- Clips an air valve to a 35 mm top-hat rail and closes the air ways in the valve's underside.
- Datum: middle of that underside, x lengthwise, z up.
- Rail: 1 mm thick, upper face at z −4.6, edges at x −15.9 and 19.1. The valve hooks on at the first edge and swings down.
- Latch, at the second edge: 5.6 mm wide, x 22.2 to 34.5, bottom of its slide at z −7.2. It reaches 1.2 mm under the rail and draws back 1.6 mm. Its 3.1 mm spring needs a fixed face at x 29.3, z −5.6.
- Body: 50 x 16 mm, with slots 3.8 x 6.8 mm at x 0 (supply) and ±14 (exhausts). Supply air must also reach a hole at x 19.4. A 1.25 mm gasket seals them.
- M2 x 8 screws at (−21.3, 0), (±7, 0.5), (21.8, 5.7); heads 1.6 mm high.
- 7 bar, about 45 N downward. 200,000 a year.

Hook, latch guide and air channel come out of one mould in glass-filled PBT, which is stiff enough to keep the gasket pressed.

The hook reaches 1.4 mm under the rail, with a throat of 1.2 mm for the 1 mm flange. Two rigid stops beside the latch stand 0.3 mm off the other edge. With the rail hard against them, 1.1 mm of hook still holds, so the valve cannot slide off it.

The gasket lies in a recess 1 mm deep and is squeezed by 20%. Its channel leads from the supply slot round the exhaust at x 14 to the hole at 19.4.

The screw heads seat at z −2.8 and end at −4.4, just clear of the rail. The fourth screw stands to one side, beside the latch. The latch slides in a pocket in the heel, round a post that backs the spring. Coring from below leaves ribs under the gasket.

CAD program (CadQuery, mm):

```python
"""Rail foot. The hook takes one flange of the rail; as the valve swings down, the latch rides over the other."""

import math

import cadquery as cq

DRAFT = 0.6
EDGE = 0.4
BODY_L = 50
END = BODY_L / 2
CHAMBER_PITCH = 7
CHAMBERS = [k * CHAMBER_PITCH for k in range(-2, 3)]  # EB, B, P, A, EA
SLOT_W, SLOT_L = 3.8, 6.8  # cored ways into the chambers
RISER_X, CHANNEL_X, CHANNEL_Y, CHANNEL_W = 19.4, 17.7, 5.2, 1.5  # pilot air from P
CHANNEL = [(0, 0), (0, CHANNEL_Y), (CHANNEL_X, CHANNEL_Y), (CHANNEL_X, 0), (RISER_X, 0)]
CAP_W = 15.5
BEAD = 1
GASKET_SEAT = 1
FOOT_X, FOOT_T, FOOT_H, HEEL_X, HEEL_TOP = (-24.5, 31.2), 4.6, 8.2, 23.3, -0.8
HEEL_LEAN = 0.45  # 3.5 degrees, where the mould shuts off the latch's windows
RAIL_W, RAIL_GAP, RAIL_X, HOOK = 35, 1.2, -15.9, 1.4
RAIL_END, RAIL_PLAY, STOP_W = RAIL_X + RAIL_W, 0.3, 9.2  # the rail lies between the hook and two rigid stops
LATCH_X = (22.2, 34.5)
LATCH_W = 5.6
LATCH_FLOOR = -7.2
LATCH_TRAVEL = 1.6
LATCH_BAR = 1.5
RAIL_SPRING_X = (LATCH_X[0] + LATCH_BAR, 29.3)
FOOT_SCREWS, FOOT_GRIP = [(-21.3, 0), (-7, 0.5), (7, 0.5), (21.8, 5.7)], 2.8


def rounded(width, length, radius):
    """A flat rectangle with rounded corners."""
    return cq.Sketch().rect(width, length).vertices().fillet(radius)


def window(u0, u1, v0, v1, radius=0.5):
    return rounded(u1 - u0, v1 - v0, radius).moved(cq.Location(((u0 + u1) / 2, (v0 + v1) / 2, 0)))


def level(z):
    return cq.Workplane("XY", origin=(0, 0, z))


def head_seat(screw, d):
    """A counterbore lengthened toward the nearer end."""
    x, y = screw
    way = 1 if x > 0 else -1

    def outline(plane, grow):
        r, end = d / 2 + grow, x + way * (d + grow)
        return (
            plane.moveTo(x, y - r)
            .lineTo(end, y - r)
            .lineTo(end, y + r)
            .lineTo(x, y + r)
            .threePointArc((x - way * r, y), (x, y - r))
            .close()
        )

    mouth = outline(level(-FOOT_GRIP), 0).workplane(offset=-FOOT_H)
    return outline(mouth, FOOT_H * math.tan(math.radians(DRAFT))).loft(ruled=True)


def foot_ways(grow):
    """The mouths of the three cored ways, and the channel that leads from P round EA to the pilot's riser."""
    ways = (
        level(0)
        .pushPoints([(x, 0) for x in CHAMBERS[::2]])
        .placeSketch(rounded(SLOT_W + 2 * grow, SLOT_L + 2 * grow, 1 + grow))
        .extrude(-GASKET_SEAT)
    )
    width = CHANNEL_W + 2 * grow
    for (ax, ay), (bx, by) in zip(CHANNEL, CHANNEL[1:]):
        length = math.hypot(bx - ax, by - ay)
        angle = math.degrees(math.atan2(by - ay, bx - ax))
        ways = ways.union(
            cq.Workplane("XY", origin=((ax + bx) / 2, (ay + by) / 2, 0))
            .slot2D(length + width, width, angle)
            .extrude(-GASKET_SEAT)
        )
    # the tie that makes the gasket one piece
    tie = (
        cq.Workplane("XY", origin=(CHAMBERS[1], 1 - SLOT_L / 2, 0))
        .rect(2 * CHAMBER_PITCH - SLOT_W, 2 * grow - BEAD)
        .extrude(-GASKET_SEAT)
    )
    return ways.union(tie)


def latch_pocket():
    """Open to the top and the rear, round the post that the spring bears on."""
    side = LATCH_W / 2 + 0.1
    pocket = level(LATCH_FLOOR).placeSketch(window(*LATCH_X, -side, side, 0.2)).extrude(-LATCH_FLOOR, taper=-DRAFT)
    post = (
        level(LATCH_FLOOR)
        .placeSketch(window(RAIL_SPRING_X[1], FOOT_X[1] + 0.8, -1.55, 1.55, 0.2))
        .extrude(-LATCH_FLOOR, taper=DRAFT)
    )
    return pocket.cut(post)


(x0, x1), throat, side = FOOT_X, -FOOT_T - RAIL_GAP, LATCH_W / 2 + 0.1
foot = (
    cq.Workplane("XZ")
    .polyline([
        (x0, 0), (x0 + 0.1, -FOOT_T), (RAIL_X - 2.7, -FOOT_T), (RAIL_X - 2.4, -FOOT_H), (RAIL_X - 0.8, -FOOT_H),
        (RAIL_X + HOOK, throat - 0.6), (RAIL_X + HOOK, throat), (RAIL_X, throat), (RAIL_X, -FOOT_T),
        (HEEL_X, -FOOT_T), (HEEL_X + 0.1, -FOOT_H), (x1 - HEEL_LEAN, -FOOT_H),
        (x1, HEEL_TOP), (END, HEEL_TOP), (END, 0),
    ])
    .close()
    .extrude(CAP_W / 2, both=True)
    .edges("|Y")
    .filter(lambda e: e.Center().z < throat - 0.1)
    .fillet(EDGE)
)
foot = foot.intersect(
    level(0).placeSketch(window(x0 - 1, x1 + 1, -CAP_W / 2, CAP_W / 2)).extrude(-FOOT_H, taper=DRAFT)
)

# stops for the rail's edge
foot = foot.union(
    level(-FOOT_T)
    .placeSketch(window(RAIL_END + RAIL_PLAY, HEEL_X + 1, -STOP_W / 2, STOP_W / 2, 0.2))
    .extrude(-1.6, taper=1)
)
foot = foot.cut(latch_pocket())

# way for the latch's nose
foot = foot.cut(
    level(-FOOT_T)
    .placeSketch(window(RAIL_END - 1, RAIL_SPRING_X[0] + LATCH_TRAVEL, -side, side, 0.1))
    .extrude(-FOOT_H, taper=-DRAFT)
)

# islands that keep the gasket out of the exhausts
islands = (
    level(0)
    .pushPoints([(x, 0) for x in CHAMBERS[::4]])
    .placeSketch(rounded(SLOT_W - 0.7, SLOT_L - 0.7, 0.65))
    .extrude(-GASKET_SEAT)
)
foot = foot.cut(foot_ways(BEAD + 0.1).cut(islands))

# coring
for x, length in ((-12.3, 3.4), (0, 6), (13.3, 5.4)):  # ribs between them keep the gasket pressed
    foot = foot.cut(
        level(-FOOT_T)
        .pushPoints([(x, y) for y in (-4.2, 0, 4.2)])
        .placeSketch(rounded(length, 1.6, EDGE))
        .extrude(1.8, taper=1)
    )

# coring
for a, b in ((-6.2, -4.5), (4.5, 6.2)):
    foot = foot.cut(level(-2.8).placeSketch(window(END + 0.2, x1 - 1.8, a, b)).extrude(-FOOT_H, taper=-1))

foot = foot.cut(level(-FOOT_GRIP).pushPoints(FOOT_SCREWS[:-1]).circle(2.15).extrude(-FOOT_H, taper=-DRAFT))
foot = foot.cut(head_seat(FOOT_SCREWS[-1], 4.2))
foot = foot.cut(level(0).pushPoints(FOOT_SCREWS).circle(1.1).extrude(-FOOT_H))

result = foot
```
